Two 6901 bearings (12 × 24 × 6 mm) carry the shaft of a drone's rotor motor. They sit in a fixed tower with their facing sides 18 mm apart. Between them the tower's bore is 21 mm.

The part holds the inner rings apart and turns with the shaft at up to 5,250 rpm. An inner ring's face is 15.8 mm across, and the outer ring starts at 16.2 mm. An M5 screw clamps the stack with up to 5 kN.

The part goes in before the second bearing. The 12 mm shaft is then pushed through blind, so it must find the hole although nobody can see or hold the part. With four motors a drone, we use 400 a year.

A plain sleeve would do the clamping, but it would drop to one side of the 21 mm bore and the shaft would strike its end. So the sleeve has a collar round its middle, 20.4 mm across. That lets it lie at most 0.3 mm off centre, and a 0.5 mm chamfer at each end of the bore catches the shaft.

The bore is 12.1 mm. The outside is 15.4 mm, so the ends bear on the inner rings and stay clear of the outer ones. Once the shaft is in, the collar runs free of the tower.

The smallest end face is 51 mm², so 5 kN presses with 97 MPa. 6061-T6 takes that and is light. The part is turned from bar and is the same from both ends.

The part in OpenSCAD (millimetres):

```openscad
// Bearing spacer.

$fn = 96;

LEAD_IN = 0.5;
BEARING_W = 6;
BEARING_Z = [20, 44];

TOWER_BORE_R = 10.5;
SPACER_R = [6.05, 7.7];
SPACER_HALF = (BEARING_Z[1] - BEARING_Z[0] - BEARING_W) / 2;
SPACER_Z = (BEARING_Z[0] + BEARING_Z[1] + BEARING_W) / 2;
SPACER_END = [
    [SPACER_R[0], SPACER_HALF - LEAD_IN],
    [SPACER_R[0] + LEAD_IN, SPACER_HALF],
    [SPACER_R[1], SPACER_HALF],
    [SPACER_R[1], 2],
    [TOWER_BORE_R - 0.3, 1.5]  // the collar centres it for the shaft
];
BEARING_SPACER = concat(
    [for (p = SPACER_END) [p[0], SPACER_Z - p[1]]],
    [for (i = [len(SPACER_END) - 1 : -1 : 0]) [SPACER_END[i][0], SPACER_Z + SPACER_END[i][1]]]
);

module spacer() {
    rotate_extrude()
        polygon(BEARING_SPACER);
}

spacer();
```
